A battery tray is open at its front and needs an end wall that also takes the handle. Datum: x from the tray's centre, y from its rear, z from its underside.

- Outer face at y 571. The tray's walls are 93 mm apart inside, with countersunk 3.3 mm holes at y 563, z 12 and 94. Its floor is 1 mm thick and meets the walls in bends of 1 mm inside radius.
- The first battery block, 90 mm wide, begins at y 561 and may sit a little further forward.
- The lid ends at y 569.5. Its top is at z 116, and it has a central channel, 42 mm wide inside, with its floor's upper face at z 103.8. The lid's side lips, 1 mm thick, hang against the inside of the tray's walls down to z 103. A connector passes along this channel.
- The handle's two screws are at x ±32, z 14, and may be pulled with 200 N.
- Two power leads leave through a 14 mm grommet at x -33.5, z 104.
- Visible when the case is open; 16,000 a year.

The wall is a shallow U of 1 mm DC01, made in a progressive die, folded on the brake and powder coated black.

Its legs run back to y 558 inside the tray's walls and take four rivets. The lower two are at nearly the same height as the handle's screws, so they carry almost all of a 200 N pull, about 100 N each, and the sheet bends little.

The legs end beside the first block with 0.5 mm to spare, and the rivet heads reach just past its face. A blind rivet's tail would hit the block. The holes are therefore countersunk on the inside too, for solid rivets squeezed flush on both sides.

At the top the sheet is cut away over the lid's channel. The two horns left standing close the ends of the lid's shoulders, and the grommet sits at the foot of one of them.

The model, in CadQuery:

```python
"""Module front."""

import cadquery as cq

RIVET_HOLE = 3.3
RIVET_HEAD = 5.8
MOD_W, MOD_H, MOD_L, MOD_T = 95, 116, 571, 1.0
BLOCK_H = 101
CHANNEL_W, CHANNEL_Z, LIP = 44, MOD_T + BLOCK_H + 0.8, 13  # outside width and underside of the lid's channel, depth of the legs
FRONT_RIVET_Z = (12, 94)
FRONT_RIVET_IN = 8
HANDLE_W = 74
HANDLE_H = 10
HANDLE_Z = 14
LEAD_HOLE, LEAD_AT = 14, (-33.5, 104)  # both leads leave the module here
SIDES = (1, -1)

HANDLE_X = [s * (HANDLE_W - HANDLE_H) / 2 for s in SIDES]


def block(x, y, z):
    """A box between the given limits."""
    return cq.Workplane("XY", origin=(x[0], y[0], z[0])).box(
        x[1] - x[0], y[1] - y[0], z[1] - z[0], centered=False
    )


leg = MOD_W / 2 - 1.5 * MOD_T
outer, inner = leg + MOD_T / 2, leg - MOD_T / 2
sheet_z = (3, CHANNEL_Z - 1.5)

# U-shaped sheet, folded at the two upright edges
front = block((-outer, outer), (MOD_L - LIP, MOD_L), sheet_z).edges(">Y and |Z").fillet(2 * MOD_T)
front = front.cut(
    block((-inner, inner), (MOD_L - LIP - 1, MOD_L - MOD_T), (sheet_z[0] - 1, sheet_z[1] + 1))
    .edges(">Y and |Z")
    .fillet(MOD_T)
)

# Face plate, open at the top for the channel
front = front.union(
    block((1.5 * MOD_T - leg, leg - 1.5 * MOD_T), (MOD_L - MOD_T, MOD_L), (1.5 * MOD_T, MOD_H))
)
front = front.cut(
    block(
        (MOD_T - CHANNEL_W / 2, CHANNEL_W / 2 - MOD_T),
        (MOD_L - LIP, MOD_L + 1),
        (CHANNEL_Z + MOD_T, MOD_H + 1),
    )
)

# flush inside, so a long row of blocks passes the rivets
for s in SIDES:
    inside = cq.Plane(origin=(s * inner, MOD_L - FRONT_RIVET_IN, 0), xDir=(0, 0, 1), normal=(-s, 0, 0))
    front = (
        front.copyWorkplane(cq.Workplane(inside))
        .pushPoints([(z, 0) for z in FRONT_RIVET_Z])
        .cskHole(RIVET_HOLE, RIVET_HEAD, 120)
    )

# Handle screws and leads, drilled outward from the back of the face plate
back = cq.Workplane("XZ", origin=(0, MOD_L - MOD_T, 0))
front = front.copyWorkplane(back).pushPoints([(x, HANDLE_Z) for x in HANDLE_X]).hole(4)
front = front.copyWorkplane(back).pushPoints([LEAD_AT]).hole(LEAD_HOLE)

result = front
```
